- Hangs a spray lance under a drone's motor pod. A lance knocked in the crop must give way and swing back, but never twist, as that would turn the spray fan.
- Datum: the pod's flat seat, depths downward.
- Pod: two M3 threads, 15 mm either side of the centre.
- Each screw has a metal sleeve, 4.5 mm outside, whose flange clamps at 4.25 mm below the seat.
- Lance fitting: a collar 17 mm across, whose top is at 42 mm. Above it stands a 10 mm stem, 12 mm long, with two flats 8 mm apart, then a barbed head 11.2 mm across and 4 mm high. The flats run on through the head, so it has barbs on its two round sides only.
- The lance weighs about 60 g and ends 239 mm below the seat. No liquid passes through this part.
- Pesticide, sun, vibration; 1,600 a year.

The part is joint and spring in one, so it is moulded in silicone, which bends far, recovers and stands sun.

A flange, 41 x 24 mm and 5 mm thick, takes both screws. Their sleeves let it be squeezed to 4.25 mm, or 15 %, so the screws can be tight on soft rubber. From it a tapering neck runs down to 42 mm, where it is 17 mm across like the collar.

The upper 30 mm is hollow, with walls of 3 to 5 mm, so the neck bends there. The lower 12 mm grips the stem: its hole is 9.6 mm across with flats 7.6 mm apart, 0.4 mm tight on both. The flats keep the spray fan's setting. The barbed head snaps through into the hollow, which is over 12 mm wide, and can't slip back under the lance's weight.

The model, in build123d:

```python
"""Lance root. Silicone, so that a knocked lance gives. It hangs from z = 0."""

import math
from build123d import *

LANCE_SCREWS = [(0, 15), (0, -15)]
LANCE_SEAT = -28
ROOT_FLANGE = 5
ROOT_END = -70
STEM_D, STEM_FLATS, STEM_L, LIMITER_D = 10, 8, 12, 4.5  # the lance fitting's barbed stem; the metal sleeves round the screws
CUT, KEEP = Mode.SUBTRACT, Mode.INTERSECT


def tan(degrees):
    return math.tan(math.radians(degrees))


def revolved(profile, plane=Plane.XY, arc=360):
    """(radius, height) points revolved about the plane's normal."""
    half = Face(Wire.make_polygon([plane.from_local_coords((r, 0, z)) for r, z in profile]))
    return Solid.revolve(half, arc, Axis(plane.origin, plane.z_dir))


def post(at, d, z0, z1, draft=0.0, plane=Plane.XY):
    """A round boss or hole, d across at z0; with draft it narrows toward z1."""
    return revolved([(0, z0), (d / 2, z0), (d / 2 - abs(z1 - z0) * tan(draft), z1), (0, z1)], Plane(plane.from_local_coords((*at, 0)), plane.x_dir, plane.z_dir))


end = ROOT_END - LANCE_SEAT
with BuildPart() as part:
    with BuildSketch():
        SlotOverall(2 * LANCE_SCREWS[0][1] + 11, 24, rotation=90)
        with Locations(*LANCE_SCREWS):
            Circle(LIMITER_D / 2, mode=CUT)
    extrude(amount=-ROOT_FLANGE)
    add(revolved([(0, -1), (11.5, -1), (11, -ROOT_FLANGE - 2), (8.5, end), (0, end)]))
    with BuildSketch():  # its flats keep the lance from turning
        Circle(STEM_D / 2 - 0.2)
        Rectangle(STEM_D, STEM_FLATS - 0.4, mode=KEEP)
    extrude(amount=end, mode=CUT)
    add(post((0, 0), 13.4, 0, end + STEM_L, 1), mode=CUT)

result = part.part
```
